Our aircraft's engine has one air-cooled cylinder lying flat to the right. Ram air arrives from the front through an opening with a rubber seal. Design the duct that makes this air pass between the fins instead of round them: 40 a year.

Datum: the cylinder's axis, with distances outward from the crankshaft. The barrel's fins are 116 mm across and run from 44 to 100 mm out. The head's flat end is 138 mm out, with two M4 threads 30 mm ahead of the axis, 35.5 mm above and below it. The rocker cover stands out of that end, from 30 mm behind to 26 mm ahead of the axis and 30 mm up and down. The seal's rear face is 51 mm ahead; the seal sits on the cowl, the engine on rubber mounts. The crankcase is 124 mm across, round the crankshaft. Spark plug and wrapped exhaust pipe leave above and below at 122 mm out; from 107 mm outward, keep beyond 16 mm ahead of the axis there. The wrapped muffler lies under the barrel, from 79 mm out inward, with its top 63 mm below the axis.

It shakes with the engine, which runs up to 7,000 rpm, next to a hot head. Air pressure is about 400 Pa.

The duct has to close the barrel's top and bottom and the head's end: three flat sides, so one strip bent twice. I use 1.5 mm 5052 sheet, which bends well and stands the heat; it is laser-cut and painted black.

Inside, the channel is 116.4 mm high, which leaves 0.2 mm over the fins above and below. Silicone fills that gap at the fins' tips, so air can hardly slip past them. Two tongues lie along the barrel, from 104 mm out to 24 mm, and reach from 20 mm behind the axis to the seal. There they end 1 mm off the crankcase, and the lower one stays 3.3 mm off the muffler's wrap. The shroud's front edge presses 0.3 mm into the rubber, which closes the joint at rest. When the engine moves back further than that on its mounts, the joint leaks: a gap of 0.5 mm along the 344 mm edge is 170 mm², about a tenth of the area between the fins.

Further out, the sheet starts only 17 mm ahead of the axis, to clear plug and exhaust. A notch leaves 1 mm round the rocker cover. Two M4 screws in 4.5 mm holes hold the shroud to the head. For the tongues that alone is not enough, as each would hang free for 114 mm. A bend one degree off would move its end by 2 mm, ten times the gap. It would also swing at less than 100 Hz, which the engine passes on every run-up, so it would beat on the fins and crack at the bend. I therefore bed both tongues on the fins' tips in silicone that stands 300 °C, so that they move with the fins. They are held against the fins until it has set, the lower one by a strip of foam in the 3.3 mm over the muffler's wrap, which comes out before the engine runs. Whoever takes the shroud off has to cut the silicone, and bed the tongues anew afterwards.

The part in CadQuery (millimetres):

```python
"""Cooling shroud."""

import cadquery as cq

PLENUM_X = 713
PLENUM_SEAL = 2
FIN_R = 58
ENGINE_HEAD = (-138, -106)
SHROUD_WALL = 1.5
SHROUD_X = (640, 677)
SHROUD_Y = (-104, -24)
SHROUD_SCREW = (690, 35.5)
CYLINDER_X = 660
SIDES = (1, -1)  # left, right

CLEAR = {3: 3.4, 4: 4.5, 5: 5.5, 6: 6.6, 8: 9, 10: 11}


def block(x0, x1, y0, y1, high):
    """A box from z = -high to z = high."""
    return cq.Workplane(origin=(x0, y0, 0)).box(x1 - x0, y1 - y0, 2 * high, centered=(False, False, True))


SHROUD_HIGH, SHROUD_FRONT = FIN_R + 0.2, PLENUM_X - PLENUM_SEAL + 0.3  # half its height inside; its edge presses into the seal
SHROUD_SCREWS = [(SHROUD_SCREW[0], k * SHROUD_SCREW[1]) for k in SIDES]
ROCKER_NOTCH = (CYLINDER_X + 27, 31)


def make_shroud():
    """A channel on the cylinder's head, whose tongues lie over and under the barrel's fins, bedded on their tips in silicone.
    The crankshaft lies on the x axis, which points forward; z is up. The cylinder's axis is at x = 660 and runs outward along -y."""
    web, high, wall = ENGINE_HEAD[0], SHROUD_HIGH, SHROUD_WALL
    outside = block(SHROUD_X[0], SHROUD_FRONT, web - wall, SHROUD_Y[1], high + wall).edges("|X and <Y").fillet(2 * wall)
    inside = block(SHROUD_X[0], SHROUD_FRONT, web, SHROUD_Y[1], high).edges("|X and <Y").fillet(wall)
    head = block(SHROUD_X[0] - 10, SHROUD_X[1], web - 10, SHROUD_Y[0], 70).edges("|Z and >X and >Y").fillet(4)
    notch = block(SHROUD_X[0], ROCKER_NOTCH[0], web - 10, web + 5, ROCKER_NOTCH[1])
    screws = cq.Workplane("XZ", origin=(0, web, 0)).pushPoints(SHROUD_SCREWS).circle(CLEAR[4] / 2).extrude(wall)
    return outside.cut(inside).cut(head).cut(notch).cut(screws)


result = make_shroud()
```
